This part is a toy robot's hip joint: it is fixed in the thigh and swings ±15 degrees in the pelvis. Distances run from the thigh's inner face toward the robot's middle, on the hip axis.

- Thigh: a round socket from 0 to -12 mm, 19.2 mm across at its mouth and narrowing by 0.8 degrees a side. On its floor are two keys, 3 mm wide and 2.7 high, fore and aft from radius 6.8. Two 2.2 mm tapping screws come through the floor, 6.4 mm above and below the axis, and reach in 7 mm.
- Pelvis, split through the axis: a 19.25 mm bore from 0.4 to 2.7 mm, and a 12.85 mm bore from 22.8 to 25.
- A rocker's 5 mm ball, 15 mm above the axis at 5 mm, must move with the thigh.
- Two ribs in the pelvis end the swing at ±15 degrees. They reach in from its wall to 7 mm, and their edges lie 11 mm fore and aft of the axis and 13.8 above it.
- The boot's cable passes along the axis; its plug needs 7.6 mm.
- Load: 20 N sideways on the boot, 187 mm below.
- Quantity: 200,000 a year.

The sideways push gives 20 x 0.187 = 3.7 N m. Over the 22 mm between the bores that is 170 N on each, so both must carry. The part is 19 mm across in the outer bore and continues as a 12.6 mm spindle into the inner one. At the spindle's root, 13 mm outside and 7.6 inside, 170 N x 18 mm gives about 16 MPa.

Acetal runs dry against the pelvis and is strong enough. It is moulded in one piece, hollow from the thigh's end so that the walls there stay near 2 mm, with two columns left for the screws.

The outer end fills the socket, and slots for the keys take the twist so that the screws only hold it in. A 21.8 mm flange just inside the pelvis wall keeps the leg from pulling out.

A fork 2 mm thick rises from the flange. Its slot is 5.25 mm wide and open at the top, so the leg can be hooked over the ball during assembly. The fork is 14 mm wide, so that its sides meet the pelvis's ribs at 15 degrees: 13.8 x tan 15 + 7 / cos 15 = 10.9 mm.

The part in FreeCAD (millimetres):

```python
"""Hip sleeve. Below z = 0 it is keyed and screwed into the thigh. Above, it turns in the pelvis's wall and, by its spindle, in a rib near the middle."""

import math
import FreeCAD as App
import Part
from FreeCAD import Vector

LEG_X = 53  # seam of thigh and boot
PIN_DRAFT = 0.6  # bosses, ribs and cores
PLAY = 0.25  # running fits, on the diameter
SMALL = (2.2, 6.5, 4.2, 1.8, 1.8)


def tan(angle):
    return math.tan(math.radians(angle))


def polar(radius, angle, centre=(0, 0)):
    return centre[0] + radius * math.cos(math.radians(angle)), centre[1] + radius * math.sin(math.radians(angle))


def flipped(points):
    return [(-p[0], *p[1:]) for p in points]


def both(points):
    """A symmetric outline from its right half."""
    return points + flipped([p for p in points[::-1] if p[0]])


def post(at, d, z0, z1, draft=PIN_DRAFT):
    """A cone that is d across at z0 and widens toward z1; it narrows if draft is negative."""
    low, high = d / 2, d / 2 + abs(z1 - z0) * tan(draft)
    if z1 < z0:
        low, high = high, low
    base = Vector(*at, min(z0, z1))
    cone = Part.makeCone(low, high, abs(z1 - z0), base)
    # the seam faces outward along y, where it is cut away
    return cone.rotated(base, Vector(0, 0, 1), math.copysign(90, at[1]))


def turned(profile):
    """A round body from (radius, height) points along the z axis."""
    points = [(0, profile[0][1])] + profile + [(0, profile[-1][1])]
    wire = Part.makePolygon([Vector(r, 0, h) for r, h in points + points[:1]])
    return Part.Face(wire).revolve(Vector(0, 0, 0), Vector(0, 0, 1), 360)


HIP_FACE = 20.5
SLEEVE_D, SLEEVE_L, SLEEVE_FLANGE, SLEEVE_WIRE = 19, 6, 21.8, 7.6  # the bore passes the boot lead's plug
SLEEVE_IN = 12
SLEEVE_KEY = 3
SLEEVE_DRAFT = 0.8
SLEEVE_SCREWS = [polar(6.4, a) for a in (90, 270)]
SPINDLE_D = 12.6
SPINDLE_END = 6.5
FORK_T = 2
FORK_W = 14
ROCKER_UP = 15
ROCKER_BALL = 5

radius, end, web, flange = SLEEVE_D / 2, LEG_X - HIP_FACE - SPINDLE_END, SLEEVE_L - 2.4, SLEEVE_L - FORK_T - 0.9
tip, root = radius - SLEEVE_IN * tan(SLEEVE_DRAFT), radius + flange * tan(SLEEVE_DRAFT)

hollow = post((0, 0), SLEEVE_D - 4.6, web, -SLEEVE_IN, SLEEVE_DRAFT)
for x, y in SLEEVE_SCREWS:
    hollow = hollow.cut(post((x * 1.05, y * 1.05), 5, -SLEEVE_IN, web, SLEEVE_DRAFT))

sleeve = turned([(tip - 0.4, -SLEEVE_IN), (tip, 0.4 - SLEEVE_IN), (root, flange), (SLEEVE_FLANGE / 2 - 0.05, flange), (SLEEVE_FLANGE / 2, SLEEVE_L),
                 (SPINDLE_D / 2 + 0.2, SLEEVE_L), (SPINDLE_D / 2, end - 3.3), (SPINDLE_D / 2, end - 0.5), (SPINDLE_D / 2 - 0.5, end)])

# fork, with an open slot for the rocker's ball
slot = (ROCKER_BALL + PLAY) / 2
slot_end = ROCKER_UP + 2 - 10 / 2
fork_z = SLEEVE_L - FORK_T
outline = [Vector(x, y, fork_z) for x, y in both([
    (slot, slot_end + slot), (slot, ROCKER_UP + 3.5), (FORK_W / 2 - 2, ROCKER_UP + 3.5),
    (FORK_W / 2, ROCKER_UP + 1.5), (FORK_W / 2, 0)])]
arc = Part.Arc(outline[-1], Vector(0, slot_end, fork_z), outline[0]).toShape()
fork = Part.Face(Part.Wire(Part.makePolygon(outline).Edges + [arc])).extrude(Vector(0, 0, FORK_T))
sleeve = sleeve.fuse(fork).removeSplitter()

sleeve = sleeve.cut(hollow)
sleeve = sleeve.cut(turned([(SLEEVE_WIRE / 2, 0), (SLEEVE_WIRE / 2, SLEEVE_L), (SLEEVE_WIRE / 2 + 0.22, end)]))
for at in SLEEVE_SCREWS:
    sleeve = sleeve.cut(post(at, SMALL[4], -SLEEVE_IN, web - 0.5, -0.5))

# keyways: the wedge tapers along y, so it is stood up along z
half, lean = SLEEVE_KEY / 2 + 0.05, SLEEVE_KEY * tan(PIN_DRAFT)
key = Part.makeWedge(6, -SLEEVE_IN, -half, -half + lean, 6 + lean,
                     11, SLEEVE_KEY - SLEEVE_IN, half, half - lean, 11 - lean)
key = key.rotated(Vector(0, 0, 0), Vector(1, 0, 0), 90)
for angle in (0, 180):
    sleeve = sleeve.cut(key.rotated(Vector(0, 0, 0), Vector(0, 0, 1), angle))

result = sleeve.removeSplitter()
Part.show(result)
```
